Melt at 260 °C and 100 bar leaves an extruder's barrel through this nozzle, which also carries the turning holder of the welding shoe and comes off for cleaning. Positions count from the barrel's front face, 24 mm across, with an M18 x 1.5 thread 14.25 mm deep: the feed screw's nose, a 60° cone, has its 5.3 mm tip 7 mm inside; a ring of 41 mm bore surrounds the nozzle to 5 mm ahead, and a spanner works in front; the 304 holder, bored 20 mm, sits from 2.3 to 26 mm ahead, locked by two M6 set screws at 17; and the shoe begins at 26 with a hole 10 mm across and 12 deep, followed by a 6 mm bore. The melt pushes forward with 2.5 kN (10 MPa on the 18 mm thread), air at 350 °C flows outside, and the yearly number is 3,000.

Every face but the spanner's flats is round about one axis, so the nozzle is turned from bar, in 303 because it cuts freely and grows with heat as the holder does. The journal, 19.94 mm in a 20 mm bore, needs hard-chroming, since bare stainless turning on stainless would gall.

A collar 24 mm across and 2 mm thick seals on the barrel's face. Behind it about 8 mm of full thread takes the melt's push: 2,545 N / (π x 17 x 8 / 2) is 12 MPa in shear.

The mouth narrows from 14 to 6 mm at 60°, parallel to the screw's nose, and leaves an even 1.3 mm gap for the melt. A 12 mm spigot carries the melt past the joint with the shoe.

The set screws bite in a groove 1.5 mm deep, so their marks stay clear of the journal. Flats 17 mm apart and 8 mm long take the spanner.

The part in CadQuery (millimetres):

```python
"""Die. z = 0 is where the shoe begins, and z points back to the barrel, whose front face lies at z = 26."""

import math
import cadquery as cq

SET_SCREW_X = 9
MELT_BORE, SPIGOT_D, SPIGOT_L, DIE_D, DIE_GROOVE_D, DIE_GROOVE_W = 6, 10, 12, 20, 17, 6.2
DIE_COLLAR_X, DIE_THREAD, DIE_PITCH, DIE_THREAD_L, DIE_MOUTH, DIE_CONE = 24, 18, 1.5, 12, 14, 60
DIE_FLATS, DIE_FLATS_X, DIE_FLATS_W = 17, 17.5, 8
BARREL_X = 26
BARREL_D = 24
LEAD_IN = 0.5


def round_piece(*profile):
    """A round piece, revolved about z; the profile's points are (diameter, z)."""
    return cq.Workplane("XZ").polyline([(d / 2, z) for d, z in profile]).close().revolve(360, (0, 0), (0, 1))


end, spigot, journal, neck = BARREL_X + DIE_THREAD_L, SPIGOT_D - 0.04, DIE_D - 0.06, DIE_THREAD - 1.5 * DIE_PITCH
cone = (DIE_MOUTH - MELT_BORE) / 2 / math.tan(math.radians(DIE_CONE / 2))

die = round_piece(
    (spigot - 2 * LEAD_IN, -SPIGOT_L),
    (spigot, -SPIGOT_L + LEAD_IN),
    (spigot, 0),
    (journal - 2 * LEAD_IN, 0),
    (journal, LEAD_IN),
    # for the holder's set screws
    (journal, SET_SCREW_X - DIE_GROOVE_W / 2),
    (DIE_GROOVE_D, SET_SCREW_X - DIE_GROOVE_W / 2),
    (DIE_GROOVE_D, SET_SCREW_X + DIE_GROOVE_W / 2),
    (journal, SET_SCREW_X + DIE_GROOVE_W / 2),
    # its collar seals on the barrel's ground face
    (journal, DIE_COLLAR_X),
    (BARREL_D, DIE_COLLAR_X),
    (BARREL_D, BARREL_X),
    (neck, BARREL_X),
    (neck, BARREL_X + 2 * DIE_PITCH),
    (DIE_THREAD, BARREL_X + 2 * DIE_PITCH),
    (DIE_THREAD, end - 1),
    (DIE_THREAD - 2, end),
    (DIE_MOUTH, end),
    (MELT_BORE, end - cone),
    (MELT_BORE, -SPIGOT_L),
)

# spanner flats; 7.5 of their 8 mm lie ahead of the ring round the nozzle
flats = (
    cq.Workplane("XY", origin=(0, 0, DIE_FLATS_X))
    .rarray(DIE_FLATS + 4, 1, 2, 1)
    .box(4, DIE_D, DIE_FLATS_W)
)

result = die.cut(flats)
```
